This part holds the hinge of a sprung wheel arm on the floor plate of an indoor robot. 600 are needed a year.

Datum: the middle of its footprint on the plate; x across the robot, y along it.
- The hinge pin is 10 mm in diameter, lies along x, and sits 21 above the plate. The arm swings 3 degrees each way.
- The arm is 58 wide over its bushes. Shims of 0.5 go on each side, with 0.1 of play left.
- The arm's cheeks end 7 above the plate. A cross wall joins them 18 ahead of the pin.
- The plate has four M5 threads at x ±12, y ±7.5, and two 4 mm dowels at x ±18 that stand 3 proud. Their distance varies by 0.1.
- Load: 100 N sideways at the tyre, 180 behind the pin and 78 below it, with a roll of 10 N m from the upright forces of tyre and spring.
- Damp air, wet floors.

The sideways load twists the hinge: 100 N x 180 mm over legs about 62 apart is 290 N on each, fore and aft. The roll, 10 N m plus 100 N x 78 mm, puts about as much on them up and down. A U of 3 mm mild steel, laser-cut and bent, takes that: the upward pull bends its foot beside the screw heads with 290 x 14 / 36 = 113 MPa, against a yield of 235. If one leg takes all the thrust, it bends with 100 x 18 / 42 = 43 MPa.

The legs stand 59.2 apart inside, which leaves 0.6 a side for shim and play. The U is 28 long, so it stays 4 clear of the arm's cross wall, and its foot passes under the cheeks.

Bending would spoil holes cut beforehand, so the pin's bores are drilled and reamed through both legs in line afterwards. One dowel gets a reamed 4.03 hole, the other a milled slot of 4.03 by 5. The slot takes up 0.5 either way in the dowels' distance and still fixes the angle. The part is zinc-plated, with the fits masked.

CAD program (build123d, mm):

```python
"""Pivot support."""

from build123d import *

CASTOR_H = 51
CHASSIS_T = 6
FLOOR = CASTOR_H + CHASSIS_T
DOWEL_D = 4
GEAR_X = 135
SWING_T = 6
SWING_IN = 85
PIVOT_Z = 78
PIVOT_D = 10
BUSH_FLANGE = 1
SUPPORT_T, SUPPORT_L, SUPPORT_PLAY, SUPPORT_HOLES = 3, 28, 0.6, (24, 15)
SUPPORT_DOWEL_X = 18
SUPPORT_DOWEL_HOLE = DOWEL_D + 0.03
SUPPORT_DOWEL_SLOT = DOWEL_D + 1
SUPPORT_HALF = (GEAR_X + SWING_T - SWING_IN) / 2 + BUSH_FLANGE + SUPPORT_PLAY
CLEAR = {3: 3.4, 4: 4.5, 5: 5.5, 6: 6.6, 8: 9}  # clearance holes, ISO 273


def prism(sketch, plane, length):
    """A sketch laid on a plane and drawn out along its normal."""
    return Solid.extrude(plane * sketch.face(), plane.z_dir * length)


def bent(points, t, inside=1):
    """The section of a sheet of thickness t that is bent along a middle line, with an inside radius of so many thicknesses."""
    with BuildSketch() as sketch:
        with BuildLine():
            FilletPolyline(*points, radius=(inside + 0.5) * t)
        trace(line_width=t)
    return sketch.sketch


def pivot_support_blank():
    """As it is cut, bent and reamed."""
    leg, low, pin = SUPPORT_HALF + SUPPORT_T / 2, SUPPORT_T / 2, PIVOT_Z - FLOOR
    with BuildPart() as support:
        add(prism(bent([(-leg, pin + 13), (-leg, low), (leg, low), (leg, pin + 13)], SUPPORT_T), Plane.XZ.offset(-SUPPORT_L / 2), SUPPORT_L))
        fillet(support.edges().filter_by(Axis.X).group_by(Axis.Z)[-1], 12)
        with Locations((0, 0, SUPPORT_T)), GridLocations(*SUPPORT_HOLES, 2, 2):
            Hole(CLEAR[5] / 2)
        with Locations((-SUPPORT_DOWEL_X, 0, SUPPORT_T)):
            Hole(SUPPORT_DOWEL_HOLE / 2)
        with Locations((0, 0, pin)):
            Cylinder(PIVOT_D / 2, 4 * leg, rotation=(0, 90, 0), mode=Mode.SUBTRACT)
    return support.part


with BuildPart() as support:
    add(pivot_support_blank())
    with BuildSketch():
        with Locations((SUPPORT_DOWEL_X, 0)):
            SlotOverall(SUPPORT_DOWEL_SLOT, SUPPORT_DOWEL_HOLE)
    extrude(amount=SUPPORT_T, mode=Mode.SUBTRACT)

result = support.part
```
